This left wall of a spin coater's cabinet (150 a year) closes a 1.5 mm steel wrap whose outer profile, seen from the side, rises 182 mm in front of the spindle axis to 154.2 mm, slopes back at 50° to 240 mm, runs level to 110 mm behind the axis and turns down to 210 mm. Heights are from the lower edge: M4 screws 10 mm in from the outer face come up through the base at 160 and 40 mm in front of the axis and 80 mm behind, and forward through a rear panel, whose inner face is 108.5 mm behind, at heights 25, 110 and 195 mm, and none may show on the side. It also takes a lid switch (M3 at 72 and 48 mm in front, 233.5 high), its 9 mm grommet (33 in front, 231 high), an M3 earth stud by the base (62 behind, 10 in) and 2.4 N m from the lid, through a 3 x 20 mm bar welded to its inner face just in front of the wrap's rear strip. Beside its lower and rear edges, inner parts start 20 mm in, but for a plate welded to that strip, which starts 19 mm in.

The wall joins wrap, base and rear panel, and must look plain from outside. I laser-cut and bend it from 1.5 mm stainless 304, so that it welds to the wrap and the two can be polished together.

- **Web:** its front, slope and top edges follow the wrap's profile 1.5 mm inside it, so it fits within the wrap with its face level with the wrap's edge. The lid's 2.4 N m acts in the web's own plane, where sheet is stiff.
- **Flanges:** the lower and rear edges turn inward, which hides the screws and stiffens both edges. They are 18 mm wide: room for M4 clinch nuts 10 mm in, and 2 mm short of the parts beside them, but only 1 mm short of the plate on the wrap's strip.
- **Rear corner:** the rear flange stops at 208.5 mm, just below the wrap's strip, with a relief slot at the end of the bend.
- **Small holes:** two of 3.4 mm for the switch, one of 9 mm for its grommet, and one of 3 mm in the lower flange for the earth stud.

The part in FreeCAD (millimetres):

```python
"""Left side."""

import FreeCAD as App
import Part
from FreeCAD import Vector
from math import cos, radians, sin, tan

CLEAR = {2.5: 2.9, 3: 3.4, 4: 4.5, 5: 5.5, 6: 6.6}
CLINCH_HOLE = {3: 4.2, 4: 5.4}
WIDTH, DECK_DEPTH, CABINET_H = 220, 220, 240
SHEET, SHEET_R = 1.5, 1.5
SLOPE_L, SLOPE_ANGLE = 112, 50
REAR_Y = DECK_DEPTH / 2
FRONT_Y = -DECK_DEPTH / 2 - SLOPE_L * cos(radians(SLOPE_ANGLE))
KNEE_H = CABINET_H - SLOPE_L * sin(radians(SLOPE_ANGLE))
REAR_PANEL_H = 210
SIDE_FLANGE, FLANGE_SCREW_X = 18, 100
BASE_SCREW_Y = (-160, -40, 80)
REAR_SCREW_H = (25, 110, 195)
SIDE_STUD_Y = 62
MAGNET_Y = -60
SENSOR_Y = MAGNET_Y
SENSOR_DROP = 6.5
SENSOR_PITCH = 24
GROMMET_Y, GROMMET_DROP, GROMMET_HOLE = -33, 9, 9
X, Y, Z = Vector(1, 0, 0), Vector(0, 1, 0), Vector(0, 0, 1)


def pair(centre, pitch):
    return centre - pitch / 2, centre + pitch / 2


def folded(corner, inward, run):
    """A flange toward +x with its bend and a short leg inward, from the sharp outer corner and along the run."""
    bend = SHEET + SHEET_R

    def p(x, d):
        return corner + X * x + inward * d

    def arc(start, radius, end):
        middle = bend - radius * cos(radians(45))
        return Part.Arc(start, p(middle, middle), end).toShape()

    outer = [p(0, 2 * bend), p(0, bend), p(bend, 0), p(SIDE_FLANGE, 0)]
    inner = [p(SIDE_FLANGE, SHEET), p(bend, SHEET), p(SHEET, bend), p(SHEET, 2 * bend)]
    section = Part.Wire([
        Part.LineSegment(outer[0], outer[1]).toShape(),
        arc(outer[1], SHEET_R + SHEET, outer[2]),
        Part.LineSegment(outer[2], outer[3]).toShape(),
        Part.LineSegment(outer[3], inner[0]).toShape(),
        Part.LineSegment(inner[0], inner[1]).toShape(),
        arc(inner[1], SHEET_R, inner[2]),
        Part.LineSegment(inner[2], inner[3]).toShape(),
        Part.LineSegment(inner[3], outer[0]).toShape(),
    ])
    return Part.Face(section).extrude(run)


def drill(piece, places, way, d, depth):
    """Holes from each place into the piece, along the way given."""
    return piece.cut([Part.makeCylinder(d / 2, depth, place, way) for place in places])


def make_side_blank():
    """A side with its lower and rear flanges turned in toward +x. Origin: on its outer face, at the lower edge."""
    bend, front, rear, top = SHEET + SHEET_R, FRONT_Y + SHEET, REAR_Y - SHEET, CABINET_H - SHEET
    knee = (front, KNEE_H - SHEET * tan(radians(90 - SLOPE_ANGLE) / 2))
    brow = (-DECK_DEPTH / 2 + SHEET * tan(radians(SLOPE_ANGLE) / 2), top)
    flange_top = REAR_PANEL_H - SHEET

    relief_y = rear - bend - SHEET / 2
    outline = [(relief_y, REAR_PANEL_H), (rear, REAR_PANEL_H), (rear, top), brow, knee, (front, bend),
               (rear - bend, bend), (rear - bend, flange_top), (relief_y, flange_top)]
    points = [Vector(0, y, z) for y, z in outline]
    relief = Part.Arc(points[-1], Vector(0, relief_y - SHEET / 2, flange_top + SHEET / 2), points[0])  # bend relief
    web = Part.Face(Part.Wire(Part.makePolygon(points).Edges + [relief.toShape()])).extrude(X * SHEET)
    corners = [Vector(SHEET / 2, y, z) for y, z in (knee, brow, (rear, top))]
    web = web.makeFillet(SHEET_R, [e for e in web.Edges if any((e.CenterOfMass - c).Length < 0.001 for c in corners)])

    lower = folded(Vector(0, front, 0), Z, Y * (rear - bend - front))
    upright = folded(Vector(0, rear, bend), -Y, Z * (flange_top - bend))
    side = web.multiFuse([lower, upright]).removeSplitter()

    inset = WIDTH / 2 - FLANGE_SCREW_X
    side = drill(side, [Vector(inset, y, 0) for y in BASE_SCREW_Y], Z, CLINCH_HOLE[4], SHEET)
    return drill(side, [Vector(inset, rear, h) for h in REAR_SCREW_H], -Y, CLINCH_HOLE[4], SHEET)


side = make_side_blank()
side = drill(side, [Vector(0, y, CABINET_H - SENSOR_DROP) for y in pair(SENSOR_Y, SENSOR_PITCH)], X, CLEAR[3], SHEET)
side = drill(side, [Vector(0, GROMMET_Y, CABINET_H - GROMMET_DROP)], X, GROMMET_HOLE, SHEET)
side = drill(side, [Vector(WIDTH / 2 - FLANGE_SCREW_X, SIDE_STUD_Y, 0)], Z, 3, SHEET)  # earth stud

result = side
Part.show(result)
```
